This is the hand's half of a prosthetic wrist. It plugs into a forearm collar, clicks round in 15° steps and carries the hand. Distances run from the hand's mounting face toward the elbow. Angles start at the palm side and rise toward the index finger.

- Hand: 9 mm pilot bore; three M3 screws at radius 11.5 mm, at 20°, 110° and 270°; 5 mm cable sleeve at radius 11.5 mm, 185°.
- Collar: 36 mm bore, closed at 30.5 mm. A 2 mm washer with a 36.6 mm bore lies on its front face, at 6.9 mm.
- Twelve sprung 3 mm balls at 22.5 mm, every 30° from 11°.
- Three 3 mm pins at 26.5 mm, at 56°, 176° and 326°, reaching in to radius 16.5 mm, and a like latch pin at 206°. The hand leaves only when turned by 180° with the latch drawn. End shake 0.1 mm.
- Contact socket inside: 6 mm pilot, two M2 screws at radius 7.7 mm, at 55° and 235°.
- Loads: 220 N pull, 0.5 N m turning.
- Sweat; 40 a year.

Hard balls click over this part for years and sweat reaches it, so it is 303 stainless, turned from bar.

The body is 35.95 mm in diameter, with a 38 mm flange whose shoulder at 4.9 mm meets the washer. The balls stand every 30° and the steps are 15°, so there are 24 notches. Each is 2.5 mm wide, so a 3 mm ball wedges on its rim.

The pins run in a groove 3.3 mm wide, whose rear wall gives them the 0.1 mm of shake. Three 4 mm gates open it to the rear, half a turn from the pins. The pins are unevenly spaced, so all three gates line up only once a turn. The latch pin has no gate. Under 220 N the unevenly spaced pins press with up to 93 N each on a land 1.9 mm thick, as long as all three bear on it. Where a gate stands at a pin, the others take more, and at 180° the latch pin alone presses with the full 220 N. About 1.1 mm out from the land's root, and with only the pin's 3 mm of width counted, that bends the land with 220 × 1.1 / (3 × 1.9² / 6) = 134 MPa. 303 yields at 190 MPa or more, so the land holds. The 1.3 mm wall under the groove, which carries the land, is weaker. The pin presses about 1.75 mm outside the wall's middle, and on the same 3 mm of width bending and tension come to 220 × 1.75 / (3 × 1.3² / 6) + 220 / (3 × 1.3) = 512 MPa. The land spreads the pull along the wall, but it must reach 512 × 3 / 190 = 8.1 mm to stay under yield, and that is not yet shown. So the first plug must be pulled with 220 N at 180°. If the land stays bent, the plug must be turned from 17-4PH stainless, aged to a yield of 1000 MPa.

The bore is 30 mm, to pass the M3 heads, which reach radius 14.25 mm. That leaves 1.3 mm of wall under the groove and about 1 mm under the notches. The floor is 3 mm thick. Notches and screw holes are drilled in an indexing jig.

CAD program (CadQuery, mm):

```python
"""Wrist plug. x runs toward the elbow, y to the back of the hand and z up, to the index side.
The hand's mounting face lies at x = -7.5, so a distance from that face is x + 7.5."""

import math
import cadquery as cq

PIVOT_D = 3
PLAY = 0.04
SEAM_DEPTH = 0.3
PLATFORM_BACK = -7.5
PLATFORM_D = 38
PILOT_D, PILOT_L = 9, 1
CABLE_HOLE, CABLE_HOLE_D = (11.5, -1), 5
PLUG_D, PLUG_SHOULDER, PLUG_END, PLUG_BORE, PLUG_FLOOR, PLUG_HOLE_D = 36, -2.6, 22.5, 30, -4.5, 6
PLUG_SEAMS, PLUG_SEAM_W = (4.5, 9.5), 0.7
PLUG_SCREW_R, PLUG_SCREWS = 11.5, (20, 110, 270)
NOTCHES, NOTCH_X, NOTCH_D, NOTCH_DEPTH = range(11, 360, 15), 15, 2.5, 1.2
BAYONET_X, BAYONET_PINS, RELEASE = 19, (56, 176, 326), 180  # unevenly spaced, so that the gates meet them once in a turn
GROOVE_D, GROOVE_W, WRIST_SHAKE, GATE_R, GATE_W = 32.6, PIVOT_D + 0.3, 0.1, 17.9, 4
BUSHING_SCREW_R = 7.7
BUSHING_SCREWS = (55, 235)


def around(r, angle):
    """A point (y, z) round the forearm's axis; the angle runs from the palm side over the top."""
    return -r * math.cos(math.radians(angle)), r * math.sin(math.radians(angle))


def bores(x, points, d, depth):
    """Cutters for holes along the forearm, from x toward the elbow."""
    return cq.Workplane("YZ", origin=(x, 0, 0)).pushPoints(points).circle(d / 2).extrude(depth)


PLUG_R = (PLUG_D - 0.05) / 2
GROOVE_TO = BAYONET_X + PIVOT_D / 2 + WRIST_SHAKE
GROOVE_FROM, GATE_FLOOR = GROOVE_TO - GROOVE_W, GROOVE_TO - 0.2
PLUG = [(PLATFORM_BACK - PILOT_L, PLUG_HOLE_D / 2), (PLATFORM_BACK - PILOT_L, (PILOT_D - PLAY) / 2), (PLATFORM_BACK, (PILOT_D - PLAY) / 2), (PLATFORM_BACK, PLATFORM_D / 2), (PLUG_SHOULDER, PLATFORM_D / 2), (PLUG_SHOULDER, PLUG_R),
        (GROOVE_FROM, PLUG_R), (GROOVE_FROM, GROOVE_D / 2), (GROOVE_TO, GROOVE_D / 2), (GROOVE_TO, PLUG_R), (PLUG_END - 1.2, PLUG_R), (PLUG_END, PLUG_R - 0.9),
        (PLUG_END, PLUG_BORE / 2), (PLUG_FLOOR, PLUG_BORE / 2), (PLUG_FLOOR, PLUG_HOLE_D / 2)]

part = cq.Workplane("XY").polyline(PLUG).close().revolve(360, (0, 0), (1, 0))

for x in PLUG_SEAMS:
    part = part.cut(cq.Workplane("YZ", origin=(x, 0, 0)).circle(PLUG_D).circle(PLUG_R - SEAM_DEPTH).extrude(PLUG_SEAM_W))

# a notch with the drill's point, on the back of the hand's side
notch = (
    cq.Workplane("XY")
    .polyline([
        (NOTCH_X, PLUG_D / 2),
        (NOTCH_X + NOTCH_D / 2, PLUG_D / 2),
        (NOTCH_X + NOTCH_D / 2, PLUG_D / 2 - NOTCH_DEPTH),
        (NOTCH_X, PLUG_D / 2 - NOTCH_DEPTH - 0.3 * NOTCH_D),
    ])
    .close()
    .revolve(360, (NOTCH_X, 0), (NOTCH_X, 1))
)
for angle in NOTCHES:
    part = part.cut(notch.rotate((0, 0, 0), (1, 0, 0), 180 - angle))

part = part.cut(bores(GATE_FLOOR, [around(GATE_R, angle + RELEASE) for angle in BAYONET_PINS], GATE_W, PLUG_END - GATE_FLOOR))
for r, angles, d in ((PLUG_SCREW_R, PLUG_SCREWS, 3.4), (BUSHING_SCREW_R, BUSHING_SCREWS, 2)):
    part = part.cut(bores(PLATFORM_BACK, [around(r, angle) for angle in angles], d, 4))
part = part.cut(bores(PLATFORM_BACK, [CABLE_HOLE], CABLE_HOLE_D, 4))

result = part
```
